Under a cleanroom robot's head, a reducer's flange (74 mm across, 7 thick) must be held against the frame by M3 threads on a 64 mm circle at 45° steps, all but the rear one. Taking depths down from the frame's face and distances from the shaft's axis, the reducer's body, 54 across, reaches down to 18, a flag sweeps a radius of 25.4 to a depth of 26, and screw heads sweep 19.8 to a depth of 29; the same part carries a bellows cuff, 46 in bore, at depths 30 to 37, and leads its air to an 18 mm vent in the frame 47 behind the axis. An origin sensor's holder, 17 wide and 10 high, stands 35 to 41 behind the axis at a depth of 27.5 on two M3 screws 11 apart, and the seam to the frame takes foam squeezed to 1 mm; 200 a year.

Four jobs meet here: clamping the reducer, housing the sensor, carrying the bellows and passing its air. One block of 6061-T6 does them all. It is milled from above first, then the cuff and screw holes, and anodised.

A 74.2 mm recess takes 6 of the flange's 7 mm. The rim therefore stops 1 mm short of the frame: the flange takes the clamping force and the foam only seals. Seven screws enter from below, with 16.5 mm of metal under their heads.

Inside, a 55 mm bore clears the reducer's body by 0.5 mm all round and the flag by 2.1 mm. The 2.5 mm floor lies 1.6 mm below it. The cuff is 46 outside and 41 inside, which leaves 0.7 mm round the sweeping screw heads.

An 18 mm wide slot leads back to the vent, inside a lug on the outline. In front of the holder it widens to 30, so air passes round the sensor.

The model, in FreeCAD:

```python
"""Reducer ring. Clamps the reducer's flange, houses the origin sensor, carries the bellows and leads its air up to the frame's vent.

The frame's face lies at z = -25, the shaft's axis at x = y = 0, and +y is the rear."""

import math
import FreeCAD as App
import Part
from FreeCAD import Vector

CLEAR = {3: 3.4, 4: 4.5, 5: 5.5, 6: 6.6}
COUNTERBORE = {3: 6, 4: 8, 5: 10, 6: 11}
LEAD_IN = 0.5
NOSE_R = 39
SEAL_GAP = 1
BOSS_Z = -25
REDUCER_FLANGE_D = 74
REDUCER_FLANGE_T = 7
REDUCER_PCD = 64
HOLDER_Y = (35, 41)
HOLDER_SCREW_X = 5.5
VENT_Y, VENT_D, VENT_WALL, VENT_MOUTH = 47, 18, 3.5, 30  # the bellows breathes into the head's cover
RING_Z, RING_FLOOR, RING_BORE, CUFF_D, CUFF_BORE, BELLOWS_CUFF = -55, 2.5, 55, 46, 41, 7


def polar(radius, angle):
    return radius * math.cos(math.radians(angle)), radius * math.sin(math.radians(angle))


def bolt_circle(diameter, angles):
    return [polar(diameter / 2, a) for a in angles]


def disc(d, z0, z1, centre=(0, 0)):
    return Part.makeCylinder(d / 2, z1 - z0, Vector(*centre, z0))


def prism(edges, start, end):
    """The closed outline, drawn at z = 0, extruded between two heights."""
    face = Part.Face(Part.Wire([e.toShape() for e in edges]))
    return face.translated(Vector(0, 0, start)).extrude(Vector(0, 0, end - start))


RING_ANGLES = [a for a in range(0, 360, 45) if a != 90]  # of the flange's eight holes, one lies over the air way
HOLDER_SCREWS = [(side * HOLDER_SCREW_X, sum(HOLDER_Y) / 2) for side in (-1, 1)]


def ring_plan():
    """Outline of the reducer's ring and of the boss over it, with the lug behind them that holds the vent."""
    r = VENT_D / 2 + VENT_WALL
    blend = 10
    # centre of the blend between the ring and the lug's side
    x = r + blend
    y = math.sqrt((NOSE_R + blend) ** 2 - x ** 2)
    k = NOSE_R / (NOSE_R + blend)
    mx, my = polar(blend, 180 + math.degrees(math.atan2(y, x)) / 2)

    lug_r, lug_l = Vector(r, VENT_Y, 0), Vector(-r, VENT_Y, 0)
    side_r, side_l = Vector(r, y, 0), Vector(-r, y, 0)
    ring_r, ring_l = Vector(x * k, y * k, 0), Vector(-x * k, y * k, 0)
    return [
        Part.Arc(lug_r, Vector(0, VENT_Y + r, 0), lug_l),
        Part.LineSegment(lug_l, side_l),
        Part.Arc(side_l, Vector(-x - mx, y + my, 0), ring_l),
        Part.Arc(ring_l, Vector(0, -NOSE_R, 0), ring_r),
        Part.Arc(ring_r, Vector(x + mx, y + my, 0), side_r),
        Part.LineSegment(side_r, lug_r),
    ]


RING_SEAT = BOSS_Z - REDUCER_FLANGE_T
RING_SCREW_Z, RING_RIM, RING_CHAMFER, FLANGE_RECESS_D = -48.5, BOSS_Z - SEAL_GAP, 2, REDUCER_FLANGE_D + 0.2


def air_mouth(start, end):
    """The air passes round the sensor here."""
    y = CUFF_D / 2 - 8
    box = Part.makeBox(VENT_MOUTH, HOLDER_Y[0] - y, end - start, Vector(-VENT_MOUTH / 2, y, start))
    corners = [e for e in box.Edges if abs(e.CenterOfMass.z - (start + end) / 2) < 1e-6
               and abs(e.Vertexes[0].Z - e.Vertexes[1].Z) > 1e-6]
    return box.makeFillet(5, corners)


def air_way():
    r = VENT_D / 2
    y0, y1 = CUFF_D / 2, VENT_Y
    return [
        Part.Arc(Vector(r, y1, 0), Vector(0, y1 + r, 0), Vector(-r, y1, 0)),
        Part.LineSegment(Vector(-r, y1, 0), Vector(-r, y0, 0)),
        Part.Arc(Vector(-r, y0, 0), Vector(0, y0 - r, 0), Vector(r, y0, 0)),
        Part.LineSegment(Vector(r, y0, 0), Vector(r, y1, 0)),
    ]


cuff, floor = RING_Z - BELLOWS_CUFF, RING_Z + RING_FLOOR

part = prism(ring_plan(), RING_Z, RING_RIM)
part = part.makeChamfer(RING_CHAMFER, [e for e in part.Edges if abs(e.CenterOfMass.z - RING_Z) < 1e-6])
collar = disc(CUFF_D, cuff, RING_Z)
collar = collar.makeChamfer(LEAD_IN, [e for e in collar.Edges if abs(e.CenterOfMass.z - cuff) < 1e-6])
part = part.fuse(collar).removeSplitter()

for d, z in ((FLANGE_RECESS_D, RING_SEAT), (RING_BORE, floor), (CUFF_BORE, cuff)):
    part = part.cut(disc(d, z, RING_RIM))
part = part.cut(prism(air_way(), floor, RING_RIM))

# clearance holes for cap screws, counterbored from below
for p in bolt_circle(REDUCER_PCD, RING_ANGLES):
    part = part.cut(disc(CLEAR[3], RING_Z, RING_SEAT, p))
    part = part.cut(disc(COUNTERBORE[3], RING_Z, RING_SCREW_Z, p))

part = part.cut(air_mouth(floor, RING_SEAT))
for p in HOLDER_SCREWS:
    part = part.cut(disc(CLEAR[3], RING_Z, floor, p))

result = part.removeSplitter()
Part.show(result)
```
